This frame joins a spraying drone's two front arms to its body. Datum: midway between the hinge pins; x forward, z along the pins.

- Arms: 8 mm pins at y ±235. The knuckles are 44 mm high with their bushes. They swing from straight aft to 62° off straight ahead, and stop on a face 41 mm along the arm. Each rotor lifts 290 N, 738 mm out.
- Latch levers: 5 mm pins at (56, ±232).
- Body beams: tubes of 25 × 45 mm bore at y ±191, through the hinge line, rising 17.7° aft. Cables pass from them to the arms.
- Legs: 28 mm tubes from below at (-8, ±191), with M5 cross screws at z -50.
- M4 threads below, z -29: (36, ±35), (36, ±110), (-6, 0), (-20, 0). Above, z 29: (10, ±35), (34, ±35), (-15, ±110).
- Nose cover: stands over the top flange; water can creep in under its rear edge.
- Cables into the nose: a bundle from each beam, tied to the lower flange at (6, ±135), and a lead from below through a grommet in an 18 mm hole at (19, -18).

Outdoors, in pesticide mist. 20,000 a year.

Hinges, beam joints and leg sockets all meet here, so I make one A380 die casting. It is a channel 58 mm high, open to the front, so that the die can form its inside, and its flanges run out into the hinge forks.

The fork gap is milled to 44.2 mm, which leaves the knuckle 0.2 mm of play and two plates of 6.9 mm, the upper one sunk 3 mm for the pin's head. Full thrust gives 290 × 0.738 = 214 N m. Over some 43 mm, from the upper stop face to the pin's lower end, that is 5 kN, or about 90 MPa under the pin, against a yield near 160.

Two tongues enter each beam for bonding, 7 mm thick outside and 4 mm inside, and the outer one takes four M6. As a pair they resist twist, and the cables pass between them and through a window in the web. A bulkhead leads each outer tongue's load into both flanges.

Two ribs brace each leg socket to the web.

Bare A380 would corrode in the mist, so the machined frame gets a conversion coat all over, then paint on all but its bores, threads, bonded faces, fork gaps and stop faces. Some 0.07 mm of paint on each side of a gap would take 0.14 of the knuckle's 0.2 mm of play, and on the stops it would crush and slacken the latch.

CAD program (build123d, mm):

```python
"""Front frame."""

from functools import cache
from math import atan2, copysign, cos, degrees, radians, sin, tan
from build123d import *

X, Y, Z = Vector(1, 0, 0), Vector(0, 1, 0), Vector(0, 0, 1)
BOTH = (-1, 1)
CUT = Mode.SUBTRACT
HINGE = {"Front": (-287, 340), "Rear": (281, 458)}  # x, z of each pair of hinges on the whole drone, where x points aft and z up from the ground
LEAN = {"Front": 6, "Rear": 3}  # the pins' tops lean toward the tail
FOLD = {"Front": 118, "Rear": 130}  # swing from stowed to open
HINGE_Y = 235
FRAME_H, FORK_GAP, FRAME_DRAFT = 58, 44.2, 1
WEB_X, WEB_T, WEB_END, FLANGE_X = -30, 3.5, 208, 45
STOP_FACE = 41  # hinge pin to the faces that meet when the arm is open
BEAD_Y = (35, 110)  # ribs whose feet take screws
TONGUE_T, TONGUE_H, TONGUE_END = 7, 44.4, -92  # bonded in the beam's bore with toughened epoxy, and screwed
TONGUE_SCREWS = [(u, v) for u in (53, 85) for v in (-13, 13)]  # along the beam from the hinge line, and across it
INNER_TONGUE_T, INNER_TONGUE_END, INNER_TONGUE_GLUE = 4, -58, 0.3  # bonded at the bore's other side, so that the two tongues take the beam's twist as a pair
JOGGLE_X, JOGGLE = (-31, -38), 3.5  # the inner tongue's root steps round the cable window
BULKHEAD_Y, BULKHEAD_T, BULKHEAD_X, BULKHEAD_TOE, HAUNCH = 201.2, 7, -6, 32, 8  # carries each tongue on into both flanges
LEG_X = {"Front": -8, "Rear": 20}
SOCKET_D, SOCKET_H, LEG_SCREW_Z = 36, 36, -50
GUSSET_Y, GUSSET_T, GUSSET_H = (112, 200), 5, {"Front": 13, "Rear": 26}  # two ribs run from each socket to the web
SOCKET_EASE = 1  # the sockets are this much longer than wide, so that both legs go in together
SLOT_CUTTER_D, SLOT_CUTS = 125, [(57, 25), (28, -40)]  # the fork's gap is sunk from two sides
FLOOR_SCREWS = [(36, s * y) for y in BEAD_Y for s in BOTH]
DECK_SCREWS = [(x, s * BEAD_Y[0]) for x in (34, 10) for s in BOTH]
NOSE_SCREWS = [(-15, s * BEAD_Y[1]) for s in BOTH]
HOSE_HOLES = [(-6, s * 16) for s in BOTH]
LEAD_HOLES = [(19, s * 18) for s in BOTH]
POSTS, POST_TOP = [(x, s * y) for x, y in ((-15, 92), (32, 74)) for s in BOTH], {"Front": 45, "Rear": 35}  # the casting lies on these while it is milled
DAM_X, DAM_T, DAM_TOP = -26, 3, 34.5  # keeps out water that creeps under the cover's eave
PARTITION_Y, PARTITION_T = {"Front": 145, "Rear": 168.5}, 5  # foam walls close each side of the boards' rooms
TIE_Y, TIE_X = 135, (6, 21)  # two bundles are tied to the lower flange, through slots beside them
WINDOW_Y = 188
WINDOW_SIZE = (16, 28)
METER_SCREW_Y = 16
RIM_R = 1
BEAM_W = 30
BEAM_WALL = 2.5
BEAM_Y = 191
BEAM_RISE = degrees(atan2(HINGE["Rear"][1] - HINGE["Front"][1], HINGE["Rear"][0] - HINGE["Front"][0]))
BEAM_ANGLE = {"Front": BEAM_RISE + LEAN["Front"], "Rear": -BEAM_RISE - LEAN["Rear"]}  # as each frame sees it
CELL_PITCH = 14
FRONT_CELL_X = -6
SKID_D = 28
SKID_Y = 191
PLUG_SIZE = (26, 88)
PIN_D = 8
LEVER_PIVOT = (24, 51)
LATCH_PIN_D = 5
PITCH = {2.5: 0.45, 3: 0.5, 4: 0.7, 5: 0.8, 6: 1, 8: 1.25, 16: 1.5}


def outline(*corners):
    """A face through corners (x, y), or (x, y, radius) where they are rounded."""
    if sum(a[0] * b[1] - a[1] * b[0] for a, b in zip(corners, corners[1:] + corners[:1])) < 0:
        corners = corners[::-1]
    points, stops, edges = [Vector(c[0], c[1]) for c in corners], [], []
    for k, (corner, p) in enumerate(zip(corners, points)):
        back, on = (points[k - 1] - p).normalized(), (points[(k + 1) % len(points)] - p).normalized()
        r, half = corner[2] if len(corner) > 2 else 0, radians(back.get_angle(on)) / 2
        stops.append((p + back * (r / tan(half)), p + on * (r / tan(half))))
        if r:
            edges.append(Edge.make_three_point_arc(stops[-1][0], p + (back + on).normalized() * (r / sin(half) - r), stops[-1][1]))
    face = Face(Wire(edges + [Edge.make_line(a[1], b[0]) for a, b in zip(stops, stops[1:] + stops[:1])]))
    return face if face.normal_at().Z > 0 else -face


def rounded(x, y, length, width, r):
    return [(x + a * length / 2, y + b * width / 2, r) for a, b in ((-1, -1), (1, -1), (1, 1), (-1, 1))]


def oblong(x, y, length, width, r=0):
    return outline(*rounded(x, y, length, width, r))


def mirrored(*half):
    """Corners on one side of the x axis, then their mirror images."""
    return [*half, *[(c[0], -c[1], *c[2:]) for c in half[::-1]]]


def prism(face, start, end, draft=0, on=Plane.XY):
    """The face, drawn on a plane, from start to end along its normal; it narrows by the draft on its way."""
    rise = Z * abs(end - start)
    solid = Solid.extrude_taper(face, rise, draft) if draft else Solid.extrude(face, rise)
    return (solid if end > start else solid.mirror(Plane.XY)).moved(on.location * Pos(0, 0, start))


def round_bar(at, along, d, length, draft=0):
    """A boss, pin or cored hole that narrows by the draft on its way."""
    on = Plane(at, z_dir=along)
    return Solid.make_cone(d / 2, d / 2 - length * tan(radians(draft)), length, on) if draft else Solid.make_cylinder(d / 2, length, on)


def turned(*corners, at=(0, 0, 0)):
    """Corners (radius, z) revolved about z."""
    return Solid.revolve(outline(*corners).moved(Plane.XZ.location), 360, Axis.Z).moved(Pos(at))


def block(x0, x1, y0, y1, z0, z1):
    return Solid.make_box(abs(x1 - x0), abs(y1 - y0), abs(z1 - z0), Plane((min(x0, x1), min(y0, y1), min(z0, z1))))


def across(corners, half_width):
    """Corners (x, z) of a side view, extruded to both sides."""
    return prism(outline(*corners), -half_width, half_width, on=Plane.XZ)


def pair(solid, about=Plane.XZ):
    return [solid, solid.mirror(about)]


def plain(at, along, d, depth):
    return {"at": tuple(Vector(at)), "along": tuple(along), "d": d, "depth": depth}


def reamed(at, along, d, depth):
    return plain(at, along, d - 0.2, depth + 3) | {"ream": d}


def tapped(at, along, size, depth):
    return plain(at, along, round(size - PITCH[size], 2), depth + 3 * PITCH[size] + 0.3 * size) | {"tap": size, "tap_depth": depth}


def drilled(holes):
    """What drill, reamer and tap take out; a hole's depth counts to the drill's point."""
    tools = []
    for h in holes:
        r, depth = h.get("ream", h["d"]) / 2, h["depth"]
        mouth = [(r, h["tap_depth"]), (h["tap"] / 2, h["tap_depth"]), (h["tap"] / 2, -1)] if "tap" in h else [(r, -1)]
        tools.append(turned((0, -1), (0, depth), (r, depth - 0.6 * r), *mouth).moved(Plane(h["at"], z_dir=h["along"]).location))
    return tools


def point(place, x=0, y=0, z=0):
    return (place * Pos(x, y, z)).position


def fork(end):
    """A fork in its cross frame: x along the open arm, y toward the latch."""
    return Pos(0, -HINGE_Y) * Rot(0, 0, FOLD[end] - 180)


def frame_parting(end):
    return -WEB_X * tan(radians(BEAM_ANGLE[end]))


def tongue_point(end, u, y, v):
    return point(Rot(0, BEAM_ANGLE[end], 0), -u, y, v)


def window(end, side):
    """The middle of a cable window, on the web's inner face."""
    return Pos(WEB_X + WEB_T, side * WINDOW_Y, 0.6 * frame_parting(end)) * Plane.YZ.location


def frame_channel(end):
    """The room between a cross frame's flanges, with the fork gaps and the cable windows toward the beams."""
    back, mouth = WEB_X + WEB_T, 80
    with BuildPart() as room:
        add(prism(oblong(0, 0, 2 * WEB_END - 8, 53, 5), mouth, back, 1, Plane.YZ))
        for y in (0, *BEAD_Y):
            beads = [prism(oblong(s * y, t * 26, 8.4, 14, 2.5), back - 1, mouth + 1, 0.6, Plane.YZ) for s in (BOTH if y else (1,)) for t in BOTH]
            add(beads, mode=CUT)
        add([prism(oblong(s * y, 0, 3, 56), back - 1, back + 9, 3, Plane.YZ) for y in (55, 140) for s in BOTH], mode=CUT)
        add(pair(prism(oblong(WEB_END + 40, 0, 120, FORK_GAP - 0.2), mouth, back, 0.8, Plane.YZ)))
        add(pair(prism(oblong(WEB_END + 49, 0, 102, FORK_GAP - 0.2), mouth, WEB_X - 4, 0.8, Plane.YZ)))
        add([prism(oblong(0, 0, *WINDOW_SIZE, 5), 1, -WEB_T - 1, 3).moved(window(end, s)) for s in BOTH])
        bulkhead = across(mirrored((back - 1, 28), (BULKHEAD_TOE, 28), (BULKHEAD_TOE, 21), (BULKHEAD_X, 14, 10)), 300)
        add(pair(prism(oblong(BULKHEAD_Y, 0, BULKHEAD_T, 60), back - 1, mouth, 0.8, Plane.YZ) & bulkhead), mode=CUT)
    return room.part


def frame_holes(end):
    """Holes that are drilled from below, and those that are drilled in the jig from the sides and from above."""
    low, pins = -FRAME_H / 2, [(point(fork(end)), PIN_D), (point(fork(end), *LEVER_PIVOT), LATCH_PIN_D)]
    below = [reamed((p.X, s * p.Y, low), Z, d, FRAME_H + 1) for p, d in pins for s in BOTH]
    below += [tapped((x, y, low), Z, 4, 12) for x, y in FLOOR_SCREWS]
    jig = [tapped(tongue_point(end, u, s * (BEAM_Y + BEAM_W / 2 - BEAM_WALL), v), Y * -s, 6, TONGUE_T + 2.5) for u, v in TONGUE_SCREWS for s in BOTH]
    jig += [plain((LEG_X[end], s * (SKID_Y + SOCKET_D / 2), LEG_SCREW_Z), Y * -s, 5.5, SOCKET_D + 3) for s in BOTH]
    if end == "Front":
        below += [tapped((FRONT_CELL_X - k * CELL_PITCH, 0, low), Z, 4, 12) for k in (0, 1)]
        jig += [tapped((x, y, -low), -Z, 4, 12) for x, y in DECK_SCREWS + NOSE_SCREWS]
    else:
        jig += [tapped((x, y, -low), -Z, 4, 12) for x, y in DECK_SCREWS[:2]]
        jig += [plain((WEB_X, s * METER_SCREW_Y, frame_parting(end)), X, 4.5, 7) for s in BOTH]
    return below, jig


def on_fork(end, *corners):
    return [(*tuple(point(fork(end), s, t))[:2], r) for s, t, r in corners]


def frame_plan(end):
    """The outline at the parting."""
    forks = on_fork(end, (0, -14, 20), (36, -13, 12), (STOP_FACE + 1.5, 1, 4), (STOP_FACE + 1.5, 39, 4), (28, 63, 7), (11, 56, 3))
    return outline(*mirrored((WEB_X, -WEB_END - 6, 4), *forks, (FLANGE_X, -196, 5)))


def tongue_length(end, stop):
    """A side view that ends a tongue, with draft to both sides of the parting."""
    tip, high = -stop * tan(radians(BEAM_ANGLE[end])), POST_TOP["Front"] - 1
    return across([(WEB_X + 14, -high), (stop + (high + tip) / 70, -high), (stop, tip), (stop + (high - tip) / 70, high), (WEB_X + 14, high)], 300)


def inner_tongue(end):
    """Follows the beam's slope. The cables pass between it and the outer tongue."""
    t, edge, face_y = INNER_TONGUE_T, TONGUE_H / 2 / cos(radians(BEAM_ANGLE[end])), BEAM_Y - BEAM_W / 2 + BEAM_WALL + INNER_TONGUE_GLUE
    section = Plane.YZ * outline((0.3, edge, 1), (t - 0.7, edge, 1), (t, 0), (t - 0.7, -edge, 1), (0.3, -edge, 1), (0, 0))
    path = [Vector(x, face_y - step, -x * tan(radians(BEAM_ANGLE[end]))) for x, step in zip((0, *JOGGLE_X, TONGUE_END), (JOGGLE, JOGGLE, 0, 0))]
    with BuildPart() as tongue:
        add([Solid.extrude(section.moved(Pos(a)), b - a) for a, b in zip(path, path[1:])])
        add(tongue_length(end, INNER_TONGUE_END), mode=Mode.INTERSECT)
    return tongue.part


@cache
def frame_casting(end):
    """A die-cast channel whose flanges run out into the two hinge forks."""
    top, parting, face_y = FRAME_H / 2, frame_parting(end), BEAM_Y + BEAM_W / 2 - BEAM_WALL
    with BuildPart() as frame:
        add([prism(frame_plan(end), parting, s * top, FRAME_DRAFT) for s in BOTH])
        fillet(frame.faces().filter_by(Axis.Z).edges(), RIM_R)
        # tongues that reach into the side beams
        inner, outer, edge = face_y - TONGUE_T, face_y + 0.4, TONGUE_H / 2
        section = outline((inner + 0.5, edge, 1.5), (outer - 0.3, edge, 1.5), (outer, 0), (outer - 0.3, -edge, 1.5), (inner + 0.5, -edge, 1.5), (inner, 0))
        add(pair(prism(section, -110, 0, on=Plane.YZ).rotate(Axis.Y, BEAM_ANGLE[end]) & tongue_length(end, TONGUE_END)))
        add(pair(inner_tongue(end)))
        free = -copysign(1, parting)  # the side on which the tongue leaves the web bare
        crotch = lambda x: -x * tan(radians(BEAM_ANGLE[end])) + free * (edge - 0.2) / cos(radians(BEAM_ANGLE[end]))
        haunch = across([(WEB_X + 2, parting), (WEB_X - HAUNCH, parting), (WEB_X - HAUNCH + 0.4, crotch(WEB_X - HAUNCH)), (WEB_X - 3, crotch(WEB_X) + free * 2, 6), (WEB_X + 1, free * (top - 1)), (WEB_X + 2, free * (top - 1))], 300)
        add(pair(prism(oblong(WEB_X, (inner + face_y) / 2, 40, TONGUE_T - 0.4), parting, free * top, 0.8) & haunch))
        add(frame_channel(end), mode=CUT)
        # sockets for the legs
        for y in GUSSET_Y:
            along = Vector(WEB_X + RIM_R + 3.2 - LEG_X[end], y - SKID_Y)
            slope = across([(0, 1), (0, -GUSSET_H[end]), (SOCKET_D / 2, -GUSSET_H[end]), (along.length, -3), (along.length + 1, 1)], GUSSET_T)
            add(pair((prism(oblong(along.length / 2, 0, along.length, GUSSET_T), 0, -GUSSET_H[end], 1.5) & slope).moved(Plane((LEG_X[end], SKID_Y, -top), x_dir=along, z_dir=Z).location)))
        add([round_bar((LEG_X[end] - SOCKET_EASE / 2, s * SKID_Y, -top), -Z, SOCKET_D + 0.5, SOCKET_H, 0.8) for s in BOTH])
        add([round_bar((LEG_X[end] - SOCKET_EASE / 2, s * SKID_Y, -top - SOCKET_H), Z, SKID_D - 0.2, SOCKET_H - 0.3, 0.8) for s in BOTH], mode=CUT)
        # pockets in the forks' tops, and the seat of each pin's head
        for pocket in ([(10, -6, 2), (35, -6, 7), (35, 27, 2), (10, 27, 2)], [(-5, 11, 1), (6, 11, 1), (6, 27, 1), (-1, 27, 1), (-10, 18, 1)], [(-29, -6, 1), (-11, -6, 1), (-9, 8, 1), (-13, 14, 1)]):
            add(pair(prism(outline(*on_fork(end, *pocket)), top + 1, top - 1.2, 10)), mode=CUT)
        add([round_bar((0, s * HINGE_Y, top), -Z, 16, 3, 10) for s in BOTH], mode=CUT)
        start, stop = (PLUG_SIZE[1] / 2 + 4 if end == "Rear" else -1), PARTITION_Y[end] + PARTITION_T / 2
        add(pair(prism(oblong(DAM_X, (start + stop) / 2, DAM_T, stop - start), top, DAM_TOP, 3)))
        # ways for hoses, cables and the mill's screws through the lower flange
        bare = POSTS + HOSE_HOLES * (end == "Rear")
        add([round_bar((x, y, -top), Z, 18, 7, 3) for x, y in bare + LEAD_HOLES], mode=CUT)
        add([round_bar((x, y, -top), Z, 18 + RIM_R, RIM_R, 45) for x, y in bare], mode=CUT)
        for x, width in ((TIE_X[0] - 6, 3), (sum(TIE_X) / 2, 5), (TIE_X[1] + 6, 3)):
            add([prism(oblong(x, s * TIE_Y, width, 6, 1), -top, 5 - top, 3) for s in BOTH], mode=CUT)
        add([round_bar((x, y, POST_TOP[end]), -Z, 11.5, POST_TOP[end] - top, -1.5) for x, y in POSTS])
        add([round_bar((x, y, POST_TOP[end]), -Z, 7, POST_TOP[end] - top + 5, 2) for x, y in POSTS], mode=CUT)
    return frame.part


end = "Front"

face_y = BEAM_Y + BEAM_W / 2 - BEAM_WALL
with BuildPart() as frame:
    add(frame_casting(end))
    for s, t in SLOT_CUTS:
        add(pair(round_bar(point(fork(end), s, t, -FORK_GAP / 2), Z, SLOT_CUTTER_D, FORK_GAP)), mode=CUT)
    add(pair(block(STOP_FACE, STOP_FACE + 10, -20, 55, -40, 40).moved(fork(end))), mode=CUT)
    add(pair(block(TONGUE_END - 5, WEB_X - 4, face_y, face_y + 5, -60, 60)), mode=CUT)
    add(block(TONGUE_END - 5, TONGUE_END + 0.3, -250, 250, -60, 60), mode=CUT)  # where the gate was
    for ease in (0, SOCKET_EASE):
        add([round_bar((LEG_X[end] - ease, s * SKID_Y, -FRAME_H / 2), -Z, SKID_D + 0.3, SOCKET_H) for s in BOTH], mode=CUT)
    for holes in frame_holes(end):
        add(drilled(holes), mode=CUT)

result = frame.part
```
